An arm's elbow turns on a 40 mm shaft held by a fixed body of two halves; this is the left one. From the shaft's axis, a hollow spindle carries the body: its flat top is 108 mm below, its centre 15 mm behind, its bore 40 mm. Six lines, the thickest 14 mm, must pass from that bore to the forearm in front, which swings from 25° down to 31.5° up. The forearm's collar closes round the front of the body: it leaves 85 mm of radius free about the shaft's axis, and its edges lie 38° above and below the forearm's line.

The halves meet at the middle plane. A 10 mm brake disc of 79 mm radius lies against the left face, 26 mm out. Its caliper, 40 mm wide, travels with the forearm from 45° to 101.5° above forward; the jaw reaches in to 66 mm radius and to 14 mm from the middle. The brake puts 230 Nm into the body. Sixty a year.

The cable way decides this piece. Cut as an open channel into the meeting face, it can curve from the spindle forward under the shaft, which no drill could do. Mine is 18 mm deep, so two halves give 36 mm, and 8 mm of wall remains outside. At least 7 mm of metal stays between channel and shaft.

I mill it from 6061 plate on both faces. The body is a disc of 84 mm radius with a foot that spans the spindle's bore. In the neck, half the brake torque, 115 Nm, meets a section modulus of about 26,000 mm³: 4 to 5 MPa.

For the caliper I take 13 mm off the outer face beyond 63 mm radius, over its sweep and 25° more at each end. Three M6 screws behind the shaft, clear of the channel, clamp disc and halves together. Two M6 threads in the foot hold it to the spindle.

CAD program (CadQuery, mm):

```python
"""Left core."""

from math import cos, radians, sin, tan
import cadquery as cq

HOUSING_LOW = 1048
PITCH_LIMITS = (-25, 31.5)
SPINDLE_LOW = HOUSING_LOW + 14
SPINDLE_H = 78
SPINDLE_BORE = 40
ELBOW_AHEAD, ELBOW_Z = 15, 1248
NECK = ELBOW_Z - SPINDLE_LOW - SPINDLE_H
CORE_R, CORE_T, CHANNEL = 84, 26, 18
MOUTH = (-23, 32)  # the channel's lips stay under the collar, or too near it for a finger
NECK_SCREWS, CORE_SCREWS = [(x, y) for x in (-35, 35) for y in (-14, 14)], (110, 160, 205)
ELBOW_DISC_R = 79
CALIPER_AT = 70
THREAD = {3: (0.5, 3.4, 5.5, 6.5), 4: (0.7, 4.5, 7, 8), 5: (0.8, 5.5, 8.5, 10), 6: (1, 6.6, 10, 11), 8: (1.25, 9, 13, 15), 10: (1.5, 11, 16, 18), 12: (1.75, 13.5, 18, 20)}


def polar(r, angle):
    return (r * cos(radians(angle)), r * sin(radians(angle)))


def tapped(m, depth):
    """A blind tapped hole, up from the origin, with its drilled pilot beyond."""
    pitch = THREAD[m][0]
    r, pilot, end = m / 2, (m - pitch) / 2, depth + 2 * pitch
    return (
        cq.Workplane("XZ")
        .polyline([(0, 0), (r, 0), (r, depth), (pilot, depth), (pilot, end), (0, end + pilot * tan(radians(31)))])
        .close()
        .revolve(360, (0, 0), (0, 1))
    )


back, front = -ELBOW_AHEAD - 47, 47 - ELBOW_AHEAD
neck = (
    cq.Workplane("XZ")
    .polyline([(back, -NECK), (front, -NECK), (front - 6, -70), (back + 14, -60)])
    .close()
    .extrude(-CORE_T)
)
part = (
    cq.Workplane("XZ")
    .circle(CORE_R)
    .extrude(-CORE_T)
    .union(neck)
    .edges("|Y")
    .filter(lambda e: -NECK + 1 < e.Center().z < -50)
    .fillet(8.5)
)

# cable way
duct = (-ELBOW_AHEAD - SPINDLE_BORE / 2, SPINDLE_BORE / 2 - ELBOW_AHEAD)
channel = (
    cq.Workplane("XZ")
    .polyline([
        (duct[0], -NECK - 1), (duct[1], -NECK - 1), (duct[1], -82), (68, -14), (90, MOUTH[0]),
        (90, MOUTH[1]), (38, 4), (29, -14), (duct[0], -56),
    ])
    .close()
    .extrude(-CHANNEL)
)
for x, z, r in [(duct[1], -82, 20), (68, -14, 20), (38, 4, 20), (29, -14, 25), (duct[0], -56, 25)]:
    channel = channel.edges(cq.selectors.NearestToPointSelector((x, CHANNEL / 2, z))).fillet(r)
part = part.cut(channel)

# bearing seat with its lead-in
part = (
    part.cut(cq.Workplane("XZ").circle(40 / 2).extrude(-CORE_T))
    .edges(cq.selectors.NearestToPointSelector((0, CORE_T, 0)))
    .chamfer(0.5)
)

for x, y in NECK_SCREWS:
    if y > 0:
        part = part.cut(tapped(6, 13).translate((x - ELBOW_AHEAD, y, -NECK)))

# for the caliper's jaw
first, last = CALIPER_AT + PITCH_LIMITS[0] - 25, CALIPER_AT + PITCH_LIMITS[1] + 25
middle = (first + last) / 2
inner, outer = ELBOW_DISC_R - 16, CORE_R + 20
relief = (
    cq.Workplane("XZ", origin=(0, CORE_T, 0))
    .moveTo(*polar(inner, first))
    .lineTo(*polar(outer, first))
    .threePointArc(polar(outer, middle), polar(outer, last))
    .lineTo(*polar(inner, last))
    .threePointArc(polar(inner, middle), polar(inner, first))
    .close()
    .extrude(13)
    .edges("|Y")
    .fillet(8.5)
)
part = part.cut(relief)

joints = [polar(52, a) for a in CORE_SCREWS]
part = part.cut(cq.Workplane("XZ").pushPoints(joints).circle(THREAD[6][1] / 2).extrude(-CORE_T))

result = part
```
